All depths are from the outer face.
- The port of an ultra-high-vacuum gate valve. It joins the pipeline outside and gives the gate a sealing face inside.
- Outside: a CF160 flange to ISO 3669. Diameter 202.5 mm, gasket recess 171.4 mm, knife tip on 166.1 mm and 0.65 mm deep, 20 M8 screws on 181 mm entering 13 mm.
- Body: a 3 mm stainless wall with a 174 mm hole; its outer face lies at 21 mm and its inner face at 24 mm.
- Inside: a rubber bead lands between 154.5 and 159.5 mm diameter, on a face level with the wall's inner face.
- Clear bore 150 mm.
- Baked at 250 °C. Leakage through the body under 5e-10 mbar l/s.
- 1,200 a year.

A forged 304L ring is turned, seat side first; the low carbon suits a part that is welded and then baked. A 173.8 mm spigot passes through the wall and ends level with its inner face. Its 1 mm bevel takes a weld on the vacuum side, so no gap is left there.

Welding distorts the ring, so the knife edge and the seat are finished on the welded body. The seat cut runs on over the seam and takes the bead flush. That leaves a flat face from the 150 mm bore outward, well past the rubber bead.

The bolt holes are blind: 14 mm of thread in an 18 mm drilling, whose point stops 1.8 mm short of the back. With through holes, a long screw could press on the 3 mm wall. Two grooves, 2.5 mm wide and 1.2 mm deep, lead test helium from the rim to the gasket.

The model, in CadQuery:

```python
"""Port flange."""

from math import radians, tan
import cadquery as cq

FLANGE_D, BORE, FACE_TO_FACE = 202.5, 150, 70
RECESS_D, RECESS_DEPTH, KNIFE_D, KNIFE_DEPTH, KNIFE_ANGLE = 171.4, 1.2, 166.1, 0.65, 20
BOLT_CIRCLE, BOLTS = 181, 20
BOLT_THREAD, BOLT_DRILLED = 14, 18
LEAK_W, LEAK_DEPTH, RECESS_R = 2.5, 1.2, 0.4
SPIGOT_D, WELD_BEVEL = 174, 1
BODY_T = 28
WALL_T = 3
ROOM_T = BODY_T - 2 * WALL_T


def turned(*profile):
    """A solid of revolution about Z from (radius, z) corners."""
    return cq.Workplane("XZ").polyline(profile).close().revolve(360, (0, 0, 0), (0, 1, 0))


def blind_hole(d, depth, wide=0, wide_depth=0):
    """A drilled hole with its point, down from z = 0; its mouth may be tapped or reamed wider."""
    mouth = [(d / 2, -wide_depth), (wide / 2, -wide_depth), (wide / 2, 0)] if wide else [(d / 2, 0)]
    return turned((0, 0), (0, -depth - d / 2 * tan(radians(20))), (d / 2, -depth), *mouth)


def knife_edge():
    """The gasket's recess from the front face inward, as (radius, z)."""
    root = KNIFE_DEPTH + (RECESS_D - KNIFE_D) / 2 * tan(radians(KNIFE_ANGLE))
    return [(RECESS_D / 2, 0), (RECESS_D / 2, -root), (KNIFE_D / 2, -KNIFE_DEPTH), (KNIFE_D / 2 - 0.2, -RECESS_DEPTH), (BORE / 2, -RECESS_DEPTH)]


back, seat, spigot = (BODY_T - FACE_TO_FACE) / 2, (ROOM_T - FACE_TO_FACE) / 2, SPIGOT_D / 2 - 0.1
flange = (
    turned(*knife_edge(), (BORE / 2, seat), (spigot - WELD_BEVEL, seat), (spigot, seat + WELD_BEVEL),
           (spigot, back), (FLANGE_D / 2, back), (FLANGE_D / 2, 0))
    .edges("%CIRCLE").edges(cq.selectors.RadiusNthSelector(-1)).chamfer(0.5)
    .edges("%CIRCLE").filter(lambda e: -2 <= e.Center().z <= -RECESS_DEPTH - 0.1).fillet(RECESS_R)
)

bolt_hole = blind_hole(6.8, BOLT_DRILLED, 8, BOLT_THREAD).val()
bolt_holes = (
    cq.Workplane("XY")
    .polarArray(BOLT_CIRCLE / 2, 180 / BOLTS, 360, BOLTS)
    .eachpoint(lambda loc: bolt_hole.moved(loc))
)

# leak-test grooves
grooves = (
    cq.Workplane("XY")
    .pushPoints([(0, (FLANGE_D + RECESS_D) / 4), (0, -(FLANGE_D + RECESS_D) / 4)])
    .rect(LEAK_W, (FLANGE_D - RECESS_D) / 2 + 1)
    .extrude(-LEAK_DEPTH)
)

result = flange.cut(bolt_holes).cut(grooves)
```
